A fitter turns this M4 screw from below to tilt a grinding drive, then locks it. Heights are from the underside of the ear that it moves, with the screw in mid-position.

- The ear is 4.5 mm thick with a 4.5 mm hole. It must be held both ways: from below by the screw itself, from above by a wave washer in 0.8 mm of height and two jammed M4 nuts, 3.2 mm each.
- A fixed bar with an M4 thread spans 17.5 to 26.5 mm. A 3.2 mm lock nut sits on top.
- A fixed 2 mm dog point enters from the side at 22 mm, its tip 1.4 mm from the screw's axis. It must end the travel at 0.75 mm up and 0.85 mm down.

The axial load reaches 115 N. Grinding dust is present. There are two per machine, 1,000 a year.

The travel stop rules out a catalogue screw, since the dog point needs a waist to run in. The waist is 2.6 mm across, 0.1 mm clear of the dog's tip. It runs from 20.25 to 23.85 mm from the head: the dog's 2 mm plus 0.75 and 0.85 mm of travel. It stays inside the bar, with thread engaged above and below it.

At the waist 5.3 mm² remain. The working load gives only 22 MPa there, but tightening the lock nut also strains it, so I use pre-hardened 42CrMo4.

The shank is 35 mm long and leaves about 5 mm beyond the lock nut. It is threaded to within 2 mm of the head, so the jam nuts can close on the ear. The low button head is 7.6 mm across and bears on the ear, with a broached 2.5 mm socket. The screw is turned against a tailstock, thread first and waist second, then blackened.

CAD program (OpenSCAD, mm):

```openscad
// Adjusting screw. A button-head screw, threaded up to its head for the jam nuts; its waist lies inside the cross bar.
//
// Drawn upside down: z = 0 is the head's face that bears on the ear's underside, and the brief's heights run toward -z.

$fn = 96;

PLATE_Z = 34.5;
PLATE_T = 4.5;
ADJUST_L = 35;
ADJUST_PITCH = 0.7;
// the head of ISO 7380 M4
BUTTON_D = 7.6;
BUTTON_H = 2.2;
BUTTON_RIM = 0.3;
BUTTON_TOP_D = 3.1;
BUTTON_R = 4.2;
BUTTON_KEY = 2.5;
BUTTON_KEY_DEEP = 1.3;
ADJUST_DOWN = 0.85;
ADJUST_UP = 0.75;
ADJUST_WAIST_D = 2.6;
DOG_D = 2;
PLATE_TOP = PLATE_Z + PLATE_T;
BLOCK_H = 13;
BAR_T = 9;
BAR_Z = PLATE_TOP + BLOCK_H;
eps = 0.01;

function drill_point(d) = d / 2 / tan(59);

DOG_LEVEL = BAR_Z + BAR_T / 2 - PLATE_Z;  // along the adjusting screw, from its head
ADJUST_WAIST = [-DOG_LEVEL - DOG_D / 2 - ADJUST_DOWN, -DOG_LEVEL + DOG_D / 2 + ADJUST_UP];

// (diameter, z) corners of a shank's tip
function shank(d, length, pitch) =
    [[0, -length], [d - 1.2 * pitch, -length], [d, 0.6 * pitch - length]];

// Points between a and b on an arc of radius r, counterclockwise about its centre.
function arc_between(a, b, r, steps = 24) =
    let (
        chord = b - a,
        l = norm(chord),
        c = (a + b) / 2 + [-chord[1], chord[0]] / l * sqrt(r * r - l * l / 4),
        from = atan2(a[1] - c[1], a[0] - c[0]),
        to = atan2(b[1] - c[1], b[0] - c[0])
    )
    [for (i = [1 : steps - 1])
        let (t = from + (to - from) * i / steps)
        c + r * [cos(t), sin(t)]];

module key_socket(key, deep) {
    linear_extrude(deep + eps)
        circle(r = key / 2 / cos(30), $fn = 6);
    // drill point, turned half a facet to keep its corners off the flats
    rotate(180 / $fn)
        rotate_extrude()
            polygon([[0, -drill_point(key)], [key / 2, 0], [0, eps]]);
}

rim = [BUTTON_D / 2, BUTTON_RIM];
top = [BUTTON_TOP_D / 2, BUTTON_H];

difference() {
    rotate_extrude()
        polygon(concat(
            [[0, BUTTON_H]],
            [for (p = shank(4, ADJUST_L, ADJUST_PITCH)) [p[0] / 2, p[1]]],
            [
                [4 / 2, ADJUST_WAIST[0]],
                [ADJUST_WAIST_D / 2, ADJUST_WAIST[0]],
                [ADJUST_WAIST_D / 2, ADJUST_WAIST[1]],
                [4 / 2, ADJUST_WAIST[1]],
                [4 / 2, 0],
                [BUTTON_D / 2, 0],
                rim
            ],
            arc_between(rim, top, BUTTON_R),
            [top]
        ));
    translate([0, 0, BUTTON_H - BUTTON_KEY_DEEP])
        key_socket(BUTTON_KEY, BUTTON_KEY_DEEP);
}
```
